This part of a GL45 bottle cap carries three solvent lines (0.5 bar, -15 to 200 °C) between 1/4-28 flat-bottom fittings above and below, 8.5 mm off its axis and 120 degrees apart, with 1.6 mm bores and floors at most 8.5 mm deep; the shop's taps stop 1.5 pitches short. Measured up from the glass rim, flat from 30 to 39.5 mm across, a captive, free-turning screw ring has a 34.2 mm opening from 4.8 to 7.3 mm, with 42.6 mm thread crests below, and presses down with 280 N; a 34 x 2 mm O-ring, kept dry, backs the seal. Across each line, 18.8 mm up, turns a radial tap plug, 8.08 mm thick from 5.2 to 12.9 mm off the axis, with a 7 mm nose at 3.7, an 8.2 mm snap collar at 13.4 and a 7.96 mm stem; 1,500 bodies a year.

Solvents and heat call for PTFE, which cannot be injection moulded. The body is turned from rod, and its seats are milled.

A 0.5 mm lip seals on a land from 35 to 37 mm across. A slit frees the lip inward to 28.5 mm, inside the bottle's bore, so only the land carries the 280 N. The O-ring sits behind the lip in a 1.75 mm groove and makes up for creep.

The 41 mm flange passes the thread crests. A 34.6 mm bead snaps through the opening, and the 33.3 mm neck between them leaves the ring 0.4 mm of end play.

Each port is 8.3 mm deep. Its thread ends in a 6.5 x 2.4 mm relief, so a nut reaches the floor although taps stop short.

The 8.00 mm seats squeeze the plugs by 0.08 mm, and an 8.4 mm groove catches the collar. A 2 mm vent from each seat floor meets a central 4 mm drain, so no air is trapped and leakage returns to the bottle.

CAD program (build123d, mm):

```python
"""Body. Z = 0 is the foot of the screw ring as drawn, 20.2 mm below the glass rim (SEAL_Z)."""

from math import cos, radians, sin, tan
from build123d import *

RING_H = 27.5
CEILING = 25
BODY_D, TOP, TOP_R = 33.6, 54, 0.8
BEAD_D, BEAD_LAND, BEAD_LEAD = 34.6, 0.4, 30  # snaps through the ring's opening
NECK_D, FLANGE_D, FLANGE_T = 33.3, 41, 2  # still clear of the opening and of the thread's crests at 200 C
END_PLAY = 0.4  # between flange and ceiling
ORING_D = 34
GROOVE_W = 1.75
LIP_D, LIP_T = 38, 0.5  # the O-ring can be hooked out between lip and thread
LIP_ROOT_D, SLIT_W = 28.5, 0.8  # the slit frees the lip over the whole rim of the bottle
LAND_ID, LAND_OD, LAND_H = 35, 37, 0.15  # seals on the flat of a GL45 neck's rim
PORTS, PORT_CIRCLE, PORT_MOUTH = 3, 17, 6.6
PORT_D = 6.35
PORT_DEPTH = 8.3
RELIEF_D, RELIEF_W = 6.5, 2.4  # the thread runs out into this, so that a nut reaches the floor
PASSAGE_D = 1.6
DRAIN_D, DRAIN_PAST, DRAIN_POINT, VENT_D = 4, 2, 118, 2  # the ends of the seats vent and drain into the bottle
COCK_DROP = 15  # of the plugs' axes below the top face
SEAT_D = 8
SEAT_MOUTH, SEAT_LEAD = 8.6, 30  # countersink that leads the plug in
SEAT_AT, PILOT_AT, PILOT_D = 4.4, 3.6, 7.8  # end of the reamed seat, and flat floor of its drilled pilot
CATCH_D, CATCH_AT, CATCH_W = 8.4, 14, 2  # groove for the plug's collar
FLANGE_TOP = CEILING - END_PLAY
GROOVE_TOP = FLANGE_TOP - FLANGE_T
LIP_TOP = GROOVE_TOP - GROOVE_W
UNDERSIDE = LIP_TOP - LIP_T
SEAL_Z = UNDERSIDE - LAND_H
BEAD_TOP = RING_H + BEAD_LAND + (BEAD_D - BODY_D) / 2 / tan(radians(BEAD_LEAD))
THREAD_DEPTH = PORT_DEPTH - RELIEF_W
COCK_Z = TOP - COCK_DROP
MOUTH_AT = BODY_D / 2 - (SEAT_MOUTH - SEAT_D) / 2 / tan(radians(SEAT_LEAD))
DRAIN_TIP = COCK_Z + DRAIN_PAST + DRAIN_D / 2 / tan(radians(DRAIN_POINT / 2))
AZIMUTHS = [-90 + 360 / PORTS * i for i in range(PORTS)]
PORT_FACES = [(TOP, 1), (UNDERSIDE, -1)]
COCKS = [Rot(0, 0, a) * Pos(0, 0, COCK_Z) for a in AZIMUTHS]


def polar(r, azimuth, z):
    return [r * cos(radians(azimuth)), r * sin(radians(azimuth)), z]


with BuildPart() as body:
    # From the drain outward: underside, land, lip, slit, O-ring groove, flange, neck, bead, barrel
    # The lip is drawn flat, as turned; off the bottle the O-ring dishes it by 0.2
    with BuildSketch(Plane.XZ) as section:
        Polygon((0, DRAIN_TIP), (DRAIN_D / 2, COCK_Z + DRAIN_PAST), (DRAIN_D / 2, UNDERSIDE),
                (LAND_ID / 2, UNDERSIDE), (LAND_ID / 2, SEAL_Z), (LAND_OD / 2, SEAL_Z),
                (LIP_D / 2, UNDERSIDE), (LIP_D / 2, LIP_TOP), (LIP_ROOT_D / 2, LIP_TOP),
                (LIP_ROOT_D / 2, LIP_TOP + SLIT_W), (ORING_D / 2, LIP_TOP + SLIT_W), (ORING_D / 2, GROOVE_TOP),
                (FLANGE_D / 2, GROOVE_TOP), (FLANGE_D / 2, FLANGE_TOP), (NECK_D / 2, FLANGE_TOP), (NECK_D / 2, RING_H),
                (BEAD_D / 2, RING_H), (BEAD_D / 2, RING_H + BEAD_LAND), (BODY_D / 2, BEAD_TOP),
                (BODY_D / 2, TOP), (0, TOP), align=None)
        fillet(section.vertices().sort_by_distance((BODY_D / 2, TOP))[0], TOP_R)
    revolve(axis=Axis.Z)
    # 1/4-28 UNF ports
    for z, outward in PORT_FACES:
        with Locations(*[Plane(tuple(polar(PORT_CIRCLE / 2, a, z)), z_dir=(0, 0, outward)) for a in AZIMUTHS]):
            CounterSinkHole(PORT_D / 2, PORT_MOUTH / 2, THREAD_DEPTH, 90)
            with Locations((0, 0, -THREAD_DEPTH - RELIEF_W / 2)):
                Cylinder(RELIEF_D / 2, RELIEF_W, mode=Mode.SUBTRACT)
            Hole(PASSAGE_D / 2, TOP - UNDERSIDE)
    # Seats, each across one passage, with a vent from its floor to the drain
    with BuildPart(mode=Mode.PRIVATE) as seat:
        with BuildSketch():
            Polygon((DRAIN_D / 4, 0), (BODY_D / 2, 0), (BODY_D / 2, SEAT_MOUTH / 2), (MOUTH_AT, SEAT_D / 2), (SEAT_AT, SEAT_D / 2),
                    (SEAT_AT, PILOT_D / 2), (PILOT_AT, PILOT_D / 2), (PILOT_AT, VENT_D / 2), (DRAIN_D / 4, VENT_D / 2), align=None)
            with Locations((CATCH_AT, 0)):
                Rectangle(CATCH_W, CATCH_D / 2, align=(Align.MAX, Align.MIN))
        revolve(axis=Axis.X)
    with Locations(*COCKS):
        add(seat.part, mode=Mode.SUBTRACT)

result = body.part
```
